- The long member of a robot's upper arm, between shoulder and elbow.
- Datum: the shoulder's pivot axis, measured along the arm.
- Shoulder end piece, aluminium: a socket with a 178.2 mm bore, from 174 to 206 mm. Ten radial 8 mm pins are pressed into it at 187 mm.
- Elbow end piece, aluminium: a plug 171.8 mm across, from 875 to 907 mm, with six such pins at 894 mm.
- In both rings the pins are evenly spaced, one of them 90° round from the hose side.
- Two hose saddles, shaped to suit, sit at 255 and 856 mm; each has two M5 screws 26 mm apart along the arm.
- Cables run through the middle.
- Bending at the shoulder: 1,534 N m held, 2,490 N m at peak. Twist about 200 N m.
- Site dust and rain. 20 a year.

The arm carries its own weight all day, so it should be light and stiff: a round tube, which also takes the twist. Stock 180 x 5 mm tube in 6061-T6 suits both ends after a light cut. I saw it to 733 mm, turn the root to 178 mm outside, and bore the far end to 172, each for 32 mm. That leaves 0.1 mm all round for adhesive. Welding would soften the alloy just where the moment is largest.

The root is the weakest section. There 2,490 N m on 93,000 mm³ make 27 MPa, or about 32 once ten holes are taken out.

The pins back up the glue. Their holes in the tube are 8.5 mm and filled with epoxy, so pins and holes needn't match exactly. The saddles' four M5 threads go straight into the 5 mm wall, clear of both thinned ends.

CAD program (OpenSCAD, mm):

```openscad
// Upper arm tube.

$fn = 96;

UPPER_ARM = 1100;
LEAD = 0.5;

SHOULDER_NECK_X = 200;
SHOULDER_SOCKET = 220;
SHOULDER_RADIAL_N = 10;
ELBOW_NECK_X = 187;

UPPER_TUBE = 180;
UPPER_WALL = 5;
END_COLLAR = 6;
END_SEAT = 32;
UPPER_START = SHOULDER_NECK_X + END_COLLAR - END_SEAT;
UPPER_LENGTH = UPPER_ARM - UPPER_START - ELBOW_NECK_X - END_COLLAR;
LAP_HOLE = 8.5;
PIN_EDGE = 13;
SKIM = 2;  // turned off a tube's diameter, or out of its bore, where it is bonded
CLAMP_SCREWS = [-13, 13];
CLAMP_HOLE = 5;
UPPER_CLAMPS = [255, 856];

// [count, depth, diameter, z]
LAPS = [
    [SHOULDER_RADIAL_N, 24, SHOULDER_SOCKET, UPPER_START + PIN_EDGE],      // Upper arm root
    [6, 10, UPPER_TUBE, UPPER_START + UPPER_LENGTH - PIN_EDGE]             // Upper arm head
];

turn = 90;
bore = UPPER_TUBE - 2 * UPPER_WALL;
far = UPPER_START + UPPER_LENGTH;
eps = 0.1;

// A hole along x, drilled inwards from the given x.
module drill(d, depth, x, z) {
    translate([x - depth, 0, z])
        rotate([0, 90, 0])
            cylinder(d = d, h = depth + eps);
}

module tube(d, start, spigot) {
    rotate_extrude($fn = 360)
        polygon([
            [bore / 2, start],
            [(d - SKIM) / 2 - LEAD, start],
            [(d - SKIM) / 2, start + LEAD],
            [(d - SKIM) / 2, start + spigot],
            [d / 2, start + spigot + SKIM],
            [d / 2, far],
            [(bore + SKIM) / 2 + LEAD, far],
            [(bore + SKIM) / 2, far - LEAD],
            [(bore + SKIM) / 2, far - END_SEAT],
            [bore / 2, far - END_SEAT - SKIM]
        ]);
}

module clamp_screws() {
    for (along = UPPER_CLAMPS, z = CLAMP_SCREWS)
        drill(CLAMP_HOLE, UPPER_WALL + 1, UPPER_TUBE / 2, along + z);
}

module lap_pins(count, depth, d, z) {
    for (k = [0 : count - 1])
        rotate([0, 0, turn + 360 * k / count])
            drill(LAP_HOLE, depth + 3, d / 2, z);
}

difference() {
    tube(UPPER_TUBE, UPPER_START, END_SEAT);
    clamp_screws();
    for (lap = LAPS)
        lap_pins(lap[0], lap[1], lap[2], lap[3]);
}
```
